Leads for a camera, two lamps and a servo leave a rover's neck through a round seat that must keep rain out.

- Seat: 34 mm diameter, 9 mm deep, on a ledge with a 32 mm bore. Three of these seals are stacked in it and should end flush.
- Leads, all on a 9.5 mm radius: 2.5 mm at 13°, 4 mm at 96°, 4 mm at 173°, and pairs of 1.6 mm wires, 3.2 mm apart, centred at 238° and 302°.
- The leads already have their connectors on when the seal goes in, and the connectors are larger than the leads.
- A crew must be able to take it out and refit it in the field, with nothing to cure.
- -15 to 40 °C, sun and rain.
- 36 a year.

Potting would seal best but could never be opened, so the seal is rubber held by its own squeeze. EPDM stands sun, rain and frost. A flat disc can be cut from 3 mm sheet without a mould, and three of them fill the 9 mm seat.

The connectors can't pass the holes. Each of the seven holes therefore has a 0.2 mm slit out to the rim, and the lead is laid in from the side.

The disc is 35 mm across for a 34 mm seat. Pressing it in squeezes it by 1 mm, which closes the slits and holds the disc without screws. The holes are 0.1 mm smaller than their leads for the same reason. The lamp wires have a hole each, because two round wires in one hole would leave gaps between them.

This keeps out rain and splashes; it isn't meant for immersion.

CAD program (FreeCAD, mm):

```python
"""Neck seal. One layer of a split grommet. The plugged-in leads are laid in through its slits, which the seat then presses shut; it ends flush, and pulls out again."""

import FreeCAD as App
import Part
from FreeCAD import Vector

SEAL_SEAT = 34
SEAL_T = 3
SEAL_SQUEEZE = 1
SEAL_GRIP = 0.1
SEAL_SLIT = 0.2
LAMP_WIRE = 1.6
LANE_R = 9.5
LANE_PAIR = 3.2
NECK_LANES = {"tilt": (13, 3, 2.5), "camera": (96, 4, 4), "video": (173, 2, 4), "left lamp": (238, 2, LAMP_WIRE), "right lamp": (302, 2, LAMP_WIRE)}  # angle, poles and diameter of each lead in the neck
SIDES = (-1, 1)


def lane_place(lead):
    """Where a lead passes the neck; x points outward."""
    turn = App.Rotation(Vector(0, 0, 1), NECK_LANES[lead][0])
    return App.Placement(turn.multVec(Vector(LANE_R, 0, 0)), turn)


def lane_wires(lead):
    """A lamp's two wires pass the seal side by side."""
    return [side * LANE_PAIR / 2 for side in SIDES] if "lamp" in lead else [0]


seal = Part.makeCylinder((SEAL_SEAT + SEAL_SQUEEZE) / 2, SEAL_T)
seal.rotate(Vector(0, 0, 0), Vector(0, 0, 1), NECK_LANES["tilt"][0])  # the rim's seam edge falls in a slit
for lead, (_, _, d) in NECK_LANES.items():
    place = lane_place(lead).toMatrix()
    for y in lane_wires(lead):
        hole = Part.makeCylinder((d - SEAL_GRIP) / 2, SEAL_T, Vector(0, y, 0))
        slit = Part.makeBox(SEAL_SEAT / 2, SEAL_SLIT, SEAL_T, Vector(0, y - SEAL_SLIT / 2, 0))
        seal = seal.cut(hole.transformed(place)).cut(slit.transformed(place))

result = seal.removeSplitter()
Part.show(result)
```
